Over an upright slot, 17 × 34 mm, in a load port's mounting plate, something must carry the 13 mm head of the M8 bolt that ties the port to its tool, anywhere within 10 mm above or below the slot's middle. From that middle, M4 threads lie 22.5 mm above and below, the edge of a sheet cover stands 11.5 mm toward the port's centre line, and a jack screw's washer begins 31.5 mm below. An operator's lean adds about 95 N to the bolt's clamping pull (250 N × 462 mm / 610 mm / 2 bolts); the port is wiped with alcohol, needs this at two slots, and is built 100 times a year.

A 13 mm bolt head would pass straight through a 17 mm slot, so this plate bridges it with a narrower one. Its own slot is 9 mm wide and 31 mm long, which lets an M8 bolt shift 11.5 mm either way and covers the 10 mm asked.

The plate is 22 mm wide. It rests on 2.5 mm of metal at each side of the big slot and stays 0.5 mm short of the cover's edge. At 56 mm long it ends 3.5 mm above the jack screw's washer.

Two 4.5 mm holes, 45 mm apart, hold it in place while the bolt is loose. With the bolt 10 mm off the middle, its head is still 2.5 mm from the 7 mm head of the nearer M4 screw.

The plate does not stand an M8 bolt's usual 25 N·m. That pulls about 16 kN (25 N·m / (0.2 × 8 mm)), half on each 6.5 × 5 mm strip beside the plate's slot and about 3 mm inside the big slot's edge, which twists each end of a strip by 12 N·m with the bolt in the middle, and the nearer end by up to twice that with the bolt 10 mm off; 304 starts to yield there at about 4 N·m. The bolt is therefore tightened to no more than 4 N·m, a limit that the model below states and the fitting instructions must repeat. It then pulls about 2.5 kN, over twenty-five times what the operator's lean adds, and twists a strip by 3.8 N·m in all (1.25 kN × 3 mm), which even one end alone can take.

It is a flat piece, laser-cut from 5 mm stainless steel 304, which stands wiping with alcohol unpainted.

The part in FreeCAD (millimetres):

```python
"""Slot plate. Takes the head of an M8 bolt over an upright slot in the mounting plate.
Tighten that bolt to 4 Nm at most: more can make the strips beside the plate's slot yield."""

import FreeCAD as App
import Part
from FreeCAD import Vector

CLEAR = {3: 3.4, 4: 4.5, 5: 5.5, 6: 6.6, 8: 9}  # clearance holes to ISO 273
SLOT_PLATE_W, SLOT_PLATE_L, SLOT_PLATE_T, SLOT_PLATE_PITCH, SLOT_PLATE_SLOT = 22, 56, 5, 45, (31, CLEAR[8])  # a bolt plate over an upright slot


def slot(length, width, height):
    """A slot along y, centred on the origin, with its overall length."""
    r = width / 2
    a = length / 2 - r
    outline = [
        Part.LineSegment(Vector(r, -a, 0), Vector(r, a, 0)),
        Part.Arc(Vector(r, a, 0), Vector(0, a + r, 0), Vector(-r, a, 0)),
        Part.LineSegment(Vector(-r, a, 0), Vector(-r, -a, 0)),
        Part.Arc(Vector(-r, -a, 0), Vector(0, -a - r, 0), Vector(r, -a, 0)),
    ]
    wire = Part.Wire([c.toShape() for c in outline])
    return Part.Face(wire).extrude(Vector(0, 0, height))


def holes(points, d, depth):
    return [Part.makeCylinder(d / 2, depth, p) for p in points]


plate = Part.makeBox(SLOT_PLATE_W, SLOT_PLATE_L, SLOT_PLATE_T, Vector(-SLOT_PLATE_W / 2, -SLOT_PLATE_L / 2, 0))
plate = plate.makeFillet(2, [e for e in plate.Edges if e.BoundBox.ZLength > SLOT_PLATE_T / 2])
plate = plate.cut(slot(*SLOT_PLATE_SLOT, SLOT_PLATE_T))
plate = plate.cut(holes([Vector(0, y, 0) for y in (-SLOT_PLATE_PITCH / 2, SLOT_PLATE_PITCH / 2)], CLEAR[4], SLOT_PLATE_T))

result = plate
Part.show(result)
```
